LEDs that fall off the sorting track of a small feeder bowl land on a ring-shaped tray. This part is the rim round that tray.

Heights are from the tray's underside; angles are anticlockwise from a zero line through the bowl's centre.
- The tray is 2 mm thick, with an outer radius of 139.3 mm. The rim is welded to it.
- A straight outlet channel leaves through the rim between 46 and 84 degrees, from 10.6 to 17.6 mm high. The rim carries it, along with a small bracket below it.
- The bowl's inner wall ends 43 mm up, and LEDs about 31 mm long must not hop out.
- The bowl twists 0.15 degrees each way at 100 Hz, about 15 g at the rim.
- LEDs rub along the inside all day.

Annual quantity: 20.

At 15 g the rim has to be light and stiff, so I make it a closed ring of 1.5 mm stainless, 141 mm in outside radius. It slips over the tray with 0.2 mm to spare and starts level with the tray's underside.

It is 43 mm high, level with the inner wall. That leaves 41 mm above the tray, more than an LED's length.

The outlet passes through a slot from 45 to 90 degrees, 8 mm high for a 7 mm channel. I keep the slot closed at the top. The ring then runs on unbroken, with 24.4 mm above the slot and 10.6 mm below, and the lower strip gives the bracket something to be welded to.

The blank is laser-cut with its slot, rolled and seam welded. The seam lies at 120 degrees, 30 degrees clear of the slot. It is painted with the bowl.

The part in build123d (millimetres):

```python
"""Left band. z = 0 is the underside of the bowl, 15 below the underside of the tray."""

import math
from collections import namedtuple
from functools import cache
from build123d import *

LEFT, RIGHT = -1, 1  # hand of a station; a right-hand bowl feeds anticlockwise
Stand = namedtuple("Stand", "frame top height rail_z")
SMALL_STAND = Stand(320, 348, 772, 166)
Drive = namedtuple("Drive", "mount mount_r flange spigot room disc pad leaf centres leaves leaf_r lug bolt magnet post armature gap screw cover_screw twist")  # twist: degrees each way, at most
SMALL_DRIVE = Drive(mount=(20, 15, 4), mount_r=60, flange=(170, 12), spigot=(156, 9), room=87, disc=(150, 9), pad=(72, 6), leaf=(87, 20, 1), centres=67, leaves=3, leaf_r=57, lug=26, bolt=8,
                    magnet=1, post=(14, 20), armature=(60, 26, 10), gap=0.4, screw=4, cover_screw=3, twist=0.15)
Bowl = namedtuple("Bowl", "wall_r wall_h band_r floor_t cone hub spiral pitch turns spiral_end landing window")  # landing: where the wall is cut down; window: arc and height of the way back
SMALL_BOWL = Bowl(wall_r=101, wall_h=58, band_r=141, floor_t=3, cone=(84, 22, 8), hub=30, spiral=(12, 2), pitch=25, turns=1.95, spiral_end=330, landing=(265, 330), window=((334, 365), 5))
BOWL_T = 1.5
TRACK_T = 2
SEAM = 0.2
STEP_DOWN = 0.3
TRAY_Z = 15
SMALL_BAND_H = 43
SMALL_OUTLET_H = 7
SMALL_OUTLET_T = 1
SPOUT_ANGLE = -50
DRAIN = (8, 10)
LED_Z = 930
LEAD_FLOOR = 1


def about(width, middle=0):
    return (middle - width / 2, middle + width / 2)


def outline(corners):
    """A face through corners (u, v) or (u, v, radius)."""
    edges, ends = [], []
    for before, corner, after in zip(corners[-1:] + corners[:-1], corners, corners[1:] + corners[:1]):
        p = Vector(corner[:2])
        if len(corner) == 2 or not corner[2]:
            ends.append((p, p))
            continue
        a, b = (Vector(before[:2]) - p).normalized(), (Vector(after[:2]) - p).normalized()
        half = math.radians(a.get_angle(b)) / 2
        run, crown = corner[2] / math.tan(half), corner[2] / math.sin(half) - corner[2]
        ends.append((p + a * run, p + b * run))
        edges.append(Edge.make_three_point_arc(p + a * run, p + (a + b).normalized() * crown, p + b * run))
    edges += [Edge.make_line(a[1], b[0]) for a, b in zip(ends, ends[1:] + ends[:1]) if (a[1] - b[0]).length > 1e-6]
    return Face(Wire(edges))


def rectangle(u, v, r=0):
    return [(u[0], v[0], r), (u[1], v[0], r), (u[1], v[1], r), (u[0], v[1], r)]


def lathe(corners, arc=(0, 360), mode=Mode.ADD):
    """An outline of (radius, z), swept round z."""
    revolve(Rot(0, 0, arc[0]) * (Plane.XZ * outline(corners)), Axis.Z, arc[1] - arc[0], mode=mode)


def handed(part, hand):
    """The part as drawn for RIGHT, its mirror image for LEFT."""
    with BuildPart() as p:
        add(part)
        if hand == LEFT:
            mirror(about=Plane.YZ, mode=Mode.REPLACE)
    return p.part


def drive_height(drive):
    return drive.mount[1] + drive.flange[1] + drive.spigot[1] + drive.room + drive.disc[1]


SMALL_TRACK_Z = LED_Z + LEAD_FLOOR + 2 * STEP_DOWN - SMALL_STAND.height - drive_height(SMALL_DRIVE)  # where the leads slide in the outlet
SMALL_OUTLET_Z, TRAY_TOP = SMALL_TRACK_Z - LEAD_FLOOR, TRAY_Z + TRACK_T


def shell(r, z, seam):
    """A rolled wall of outside radius r, with its weld gap at the angle seam."""
    gap = math.degrees(SEAM / 2 / r)
    lathe(rectangle((r - BOWL_T, r), z), (seam + gap, seam + 360 - gap))


def notch(r, arc, z):
    lathe(rectangle((r - 2 * BOWL_T, r + BOWL_T), z), arc, Mode.SUBTRACT)


def small_band(hand):
    r = SMALL_BOWL.band_r
    with BuildPart() as p:
        shell(r, (TRAY_Z, TRAY_Z + SMALL_BAND_H), 120)
        notch(r, (45, 90), (SMALL_OUTLET_Z - SMALL_OUTLET_T, SMALL_OUTLET_Z + SMALL_OUTLET_H))
        if hand == RIGHT:
            notch(r, about(DRAIN[0], 180 - SPOUT_ANGLE), (TRAY_TOP, TRAY_TOP + DRAIN[1]))
    return handed(p.part, -hand)


@cache
def make_left_band():
    return small_band(LEFT)


result = make_left_band()
```
